The rear of a 0.22 kg speed controller rides on top of a drone's carbon arm tube and has to be held down on it. Measured from the tube's axis, the tube's radius is 20 mm, and the controller's plastic tray has an ear on each side with its underside 19.5 mm up and a 3.4 mm hole 30.8 mm out. M3 × 10 screws with thread lock come down through these ears, which are 3 mm thick. Saddles under the tray already rest on the tube. Nothing may hang lower than 25 mm under the axis, where the nozzle's bracket passes. The hold must survive propeller vibration and spray without marking the tube at one spot. Quantity: 1,500 a year.

A band round the underside of the tube turns two screws into an even grip. I mill it from 6061-T6, profiled lying flat so that the whole curve is cut in one setting, and anodise it. The corner under each block is drawn sharp, but a 4 mm cutter leaves a 2 mm radius there, which ends 0.5 mm short of the tapped hole.

The inside follows the tube's 20 mm radius over the lower half, then opens slightly upward so that the strap slips on from below. The band is 7 mm wide and 2.3 mm thick, and reaches 22.3 mm under the axis, clear of the 25 mm limit.

Its ends are blocks 6.7 mm high, tapped M3 right through, so no loose nuts are needed under the arm. Their tops stand 19.2 mm above the axis, 0.3 mm short of the tray's ears. That gap lets the screws pull the tray's saddles onto the tube before the ears can meet the strap. The blocks' ends are rounded to the width of the band.

CAD program (FreeCAD, mm):

```python
"""Strap. x runs along the tube, and z = 0 lies 25 mm under the tube's axis."""

import math
import FreeCAD as App
import Part
from FreeCAD import Vector

TUBE_D = 40
TUBE_Z = 25
STRAP_W = 7
STRAP_T = 2.3
STRAP_Y = 30.8
STRAP_Z = (37.5, 44.2)


def polar(r, degrees):
    return r * math.cos(math.radians(degrees)), r * math.sin(math.radians(degrees))


def across(x, points):
    """The (y, z) points on the plane at x."""
    return [Vector(x, y, z) for y, z in points]


def strap_section(x):
    low, high = STRAP_Z
    r, outer, reach = TUBE_D / 2, TUBE_D / 2 + STRAP_T, STRAP_Y + STRAP_W / 2
    y, z = polar(outer, -18)
    right = across(x, [(y, TUBE_Z + z), (STRAP_Y - STRAP_W / 2, low), (reach, low), (reach, high), (r + 2, high), (r, TUBE_Z + 8), (r, TUBE_Z)])
    left = [Vector(p.x, -p.y, p.z) for p in reversed(right)]
    inner_arc = Part.Arc(right[-1], Vector(x, 0, TUBE_Z - r), left[0]).toShape()
    outer_arc = Part.Arc(left[-1], Vector(x, 0, TUBE_Z - outer), right[0]).toShape()
    edges = Part.makePolygon(right).Edges + [inner_arc] + Part.makePolygon(left).Edges + [outer_arc]
    return Part.Face(Part.Wire(edges))


def slot(length, width):
    """A slot along y, with length between the centres of its ends."""
    y, r = length / 2, width / 2
    return Part.Face(Part.Wire([
        Part.LineSegment(Vector(r, -y, 0), Vector(r, y, 0)).toShape(),
        Part.Arc(Vector(r, y, 0), Vector(0, y + r, 0), Vector(-r, y, 0)).toShape(),
        Part.LineSegment(Vector(-r, y, 0), Vector(-r, -y, 0)).toShape(),
        Part.Arc(Vector(-r, -y, 0), Vector(0, -y - r, 0), Vector(r, -y, 0)).toShape(),
    ]))


strap = strap_section(-STRAP_W / 2).extrude(Vector(STRAP_W, 0, 0))
strap = strap.common(slot(2 * STRAP_Y - 0.4, STRAP_W + 0.2).extrude(Vector(0, 0, STRAP_Z[1])))
for y in (-STRAP_Y, STRAP_Y):
    strap = strap.cut(Part.makeCylinder(1.5, STRAP_Z[1] - STRAP_Z[0], Vector(0, y, STRAP_Z[0])))  # M3

result = strap.removeSplitter()
Part.show(result)
```
